When somebody shoves an outdoor picnic table lengthwise, diagonal members between its end frames and its top keep it from folding over, each carrying 304 N in push or pull. Measured from the corner where a frame's vertical inner face would meet the horizontal underside of the top, one M6 threaded insert sits 339.3 mm down the frame and another 339.3 mm along the top; both are 15 mm deep, with the thread starting 4 mm below the surface. The buyer fits the member with a hexagon key and may retighten it each year, and 12,000 are needed annually.

Equal distances from the corner make this a 45 degree brace with two identical ends. It is a pine batten, 40 x 28 mm, mitred at both ends and 520 mm along its longer edge. The stress from 304 N is only about 0.3 N/mm², so the section is chosen to house the screws.

Each screw stands square to its mitred face and pulls that face flat against the frame or the top. Its head and washer sit in a flat-bottomed pocket 13 mm wide, which leaves 7.5 mm of wood on either side. The pocket opens on the longer edge, away from the corner, where a key can reach it.

From pocket floor to mitred face is 20 mm. An M6 x 35 screw with a 1.6 mm washer then enters the insert by 13.4 mm, past the start of the thread and short of its end.

After mitring, the batten is drilled on an angle plate.

CAD program (FreeCAD, mm):

```python
"""Brace. Both ends are alike; the screw pockets are square to the mitred faces.

The origin is the middle of the batten, X runs along it, and +Z points to the corner between frame and top.
"""

from math import sqrt
import FreeCAD as App
import Part
from FreeCAD import Vector

HEIGHT = 750
KNEE_ROOM = 280
BOARD_T = 28  # seat slats and all frame timber
BATTEN_W = 40  # width of the brace's batten
TOP_SLAT_T = 20
EASE = 3  # radius on all long edges
TOP_Z = HEIGHT - TOP_SLAT_T  # underside of the top
SEAT_Z = TOP_Z - KNEE_ROOM
BEAM_TOP = SEAT_Z - BOARD_T
BRACE_FOOT = BATTEN_W * sqrt(2)  # length of a mitred face
BRACE_DROP = EASE  # below the beam's top edge
BRACE_RUN = TOP_Z - BEAM_TOP + BRACE_DROP + BRACE_FOOT / 2  # between the middles of the two faces, along and up
BRACE_L = BRACE_RUN * sqrt(2)
POCKET_D, POCKET_GRIP = 13, 20  # flat-bottomed screw pocket, and from its floor to the mitred face
BRACE_HOLE = 6.5


def board(length, wide, high):
    """Planed stock along X, centred on the origin."""
    stock = Part.makeBox(length, wide, high, Vector(-length / 2, -wide / 2, -high / 2))
    long_edges = [e for e in stock.Edges if abs(e.tangentAt(e.FirstParameter).x) > 0.99]
    return stock.makeFillet(EASE, long_edges)


outline = Part.makePolygon([
    Vector(-(BRACE_L + BATTEN_W) / 2, -BOARD_T, -BATTEN_W / 2),
    Vector((BRACE_L + BATTEN_W) / 2, -BOARD_T, -BATTEN_W / 2),
    Vector((BRACE_L - BATTEN_W) / 2, -BOARD_T, BATTEN_W / 2),
    Vector(-(BRACE_L - BATTEN_W) / 2, -BOARD_T, BATTEN_W / 2),
    Vector(-(BRACE_L + BATTEN_W) / 2, -BOARD_T, -BATTEN_W / 2),
])
mitres = Part.Face(outline).extrude(Vector(0, 2 * BOARD_T, 0))

brace = board(BRACE_L + BATTEN_W, BOARD_T, BATTEN_W).common(mitres)
for end in (1, -1):
    inward = Vector(-end / sqrt(2), 0, -1 / sqrt(2))
    floor = Vector(end * BRACE_L / 2, 0, 0) + inward * POCKET_GRIP
    brace = brace.cut(Part.makeCylinder(BRACE_HOLE / 2, BATTEN_W, floor, inward * -1))
    brace = brace.cut(Part.makeCylinder(POCKET_D / 2, BATTEN_W, floor, inward))

result = brace.removeSplitter()
Part.show(result)
```
